This part ends a cradle's cross tube and joins it to a rotary actuator.

- Datum: the tube's axis.
- Tube: steel, 140 mm outside, 16 mm wall, welded to this part.
- Mating flange: 280 mm across and 30 mm thick, with a ground shim of about 4 mm between the faces.
- On a 230 mm circle it has eight holes for M16 × 60 screws and, midway between them, eight 20 mm dowels, 60 mm long and flush with its outer face.
- Handling load: 30 kNm of torque, either way.
- Towing load: no torque, but 71 kN across the axis and about 28 kNm of bending.
- The cradle is a large weldment, and its two ends must line up with two actuators.
- Sea air. Four needed yearly.

The dowels take the torque: 30 kNm / (8 × 0.115 m) = 33 kN each. They enter this flange by 60 − 30 − 4 = 26 mm, so the bearing pressure is 33 kN / (20 × 26) = 63 MPa, easy for S355.

Towing loads the screws. The bending adds up to 28 kNm / (8 × 0.115 / 2) = 61 kN to the worst one. The screws also reach 26 mm deep, which gives an M16 thread ample hold. A thickness of 30 mm leaves room for both.

The outside follows the mating flange at 280 mm. The bore is 140.2 mm, so the tube slips in and can be welded.

The ring is turned in two set-ups. Its holes wait until the cradle is welded, because heat would pull them off their circle. Then they are drilled, the dowel holes reamed together with the mating flange, and the M16 holes tapped. All get a 0.5 mm chamfer.

The part in CadQuery (millimetres):

```python
"""Tube flange."""

import cadquery as cq

WELD_GAP = 0.2
EDGE_BREAK = 0.5  # chamfer at both ends of the screw and dowel holes
DOWEL, DOWELS = 20, 8  # ISO 2338 m6 in reamed holes: they carry the torque into the cross tube
TUBE = 140
FLANGE = 280
FLANGE_T = 30
FLANGE_CIRCLE = 230


def mouths(piece, *sizes):
    """The edges at both ends of the holes of these diameters."""
    return piece.edges("%CIRCLE").filter(lambda edge: round(2 * edge.radius(), 2) in sizes)


part = (
    cq.Workplane("XY")
    .circle(FLANGE / 2)
    .circle((TUBE + WELD_GAP) / 2)
    .extrude(FLANGE_T)
    .edges("%CIRCLE")
    .chamfer(1.0)
)
part = (
    part.faces(">Z")
    .workplane(origin=(0, 0, 0))
    .polarArray(FLANGE_CIRCLE / 2, 22.5, 360, 8)
    .hole(16)
    .faces(">Z")
    .workplane(origin=(0, 0, 0))
    .polarArray(FLANGE_CIRCLE / 2, 0, 360, DOWELS)
    .hole(DOWEL)
)

result = mouths(part, 16, DOWEL).chamfer(EDGE_BREAK)
```
